The top cover of a robot's base surrounds the foot of a round column and carries the emergency stop.

- Datum: top of the deck plate, z = 0, at its centre. The plate is 542 mm square and 4 mm thick, with 113 mm corners; its edge must be hidden.
- The skirt below is 560 mm square; stay inside it.
- Four 20 mm rests under the cover at (±232, ±120), tops at z = 63.
- Four stays with M4 threads at (±140, ±56), tops at z = 114. A ring of 170 mm radius is clamped over the cover there.
- Four 20 mm column posts at (±85, ±85) pass through, with cables between them.
- Stop switch at (241, 0): 22.3 mm hole, 29 mm collar on a flat face, slapped with 100 N.
- Wiped daily; 1,200 a year.

The cover has to climb from a low deck to the ring's seat, so I form both in one piece: a flat deck at z = 66 and a cone up to z = 117. It is vacuum formed ABS V0 with a 3 mm wall and 3° draft, routed, drilled and painted.

The foot is 552 mm square, 4 mm inside the skirt on each side and 2 mm clear of the plate. Its edge reaches down to the plate's underside.

The cone's 54° slope leaves room for the switch. Its 30 mm blend ends 225 mm from the centre, and the outer edge's rounding starts at 264 mm. The 29 mm collar sits on the flat between.

A slap bends the 39 mm flat between cone and side wall, which act as ribs. Counting 38 mm of sheet beside the hole, 100 × 39 / 4 / (38 × 3² / 6) = 17 MPa, which ABS bears.

The 268 mm opening clears the posts by about 4 mm.

CAD program (CadQuery, mm):

```python
"""Deck cover. Heights are above the floor: the top of the deck plate, z = 0 in the brief, is z = 254 here."""

import math
import cadquery as cq

CORNER_R = 118
WALL = 3
DRAFT = 3
DECK, DECK_LOW, DECK_TOP, DECK_EDGE_R = 552, 250, 320, 9
CONE_R, CONE_TOP, CONE_SLOPE, CONE_BLEND = 173, 371, 54, 30
NECK_R = 134
STOP_AT = (241, 0)
STOP_HOLE = 22.3
COLUMN_LOW = 396
CLEAR = {3: 3.4, 4: 4.5, 5: 5.5, 6: 6.6}


def tan(degrees):
    return math.tan(math.radians(degrees))


def four(x, y):
    return [(x, -y), (x, y), (-x, y), (-x, -y)]


COVER_STAYS = four(140, 56)


def turned(profile, blends=()):
    """A solid of revolution through (r, z); blends: (index of a corner, radius)."""
    half = cq.Sketch().polygon([*profile, profile[0]])
    for k, r in blends:
        corner = cq.selectors.NearestToPointSelector((*profile[k], 0))
        half = half.reset().vertices(corner).fillet(r)
    return cq.Workplane("XZ").placeSketch(half.reset()).revolve(360, (0, 0, 0), (0, 1, 0))


def drafted(size, r, low, top, edge_r):
    """A block with round corners that narrows upward, its top edge rounded."""
    outline = cq.Sketch().rect(*size).vertices().fillet(r).reset()
    return (
        cq.Workplane("XY", origin=(0, 0, low))
        .placeSketch(outline)
        .extrude(top - low, taper=DRAFT)
        .faces(">Z")
        .edges()
        .fillet(edge_r)
    )


def deck_body(inset, past=0):
    """The deck with the cone under the column, as a solid."""
    size, flat, top = DECK + 2 * (past * tan(DRAFT) - inset), DECK_TOP - inset, CONE_TOP - inset
    r = CONE_R - inset * tan(CONE_SLOPE / 2)
    toe = r + (top - flat) / tan(CONE_SLOPE)
    deck = drafted((size, size), CORNER_R - (DECK - size) / 2, DECK_LOW - past, flat, DECK_EDGE_R - inset)
    cone = turned(
        [(0, flat - 5), (toe + 30, flat - 5), (toe + 30, flat), (toe, flat), (r, top), (0, top)],
        [(3, CONE_BLEND + inset), (4, 6 - inset)],
    )
    return deck.union(cone)


openings = (
    cq.Workplane("XY")
    .circle(NECK_R)
    .pushPoints([STOP_AT])
    .circle(STOP_HOLE / 2)  # 22 mm control-gear hole
    .pushPoints(COVER_STAYS)
    .circle(CLEAR[4] / 2)
    .extrude(COLUMN_LOW)
)

cover = deck_body(0).cut(deck_body(WALL, 10)).cut(openings)

result = cover
```
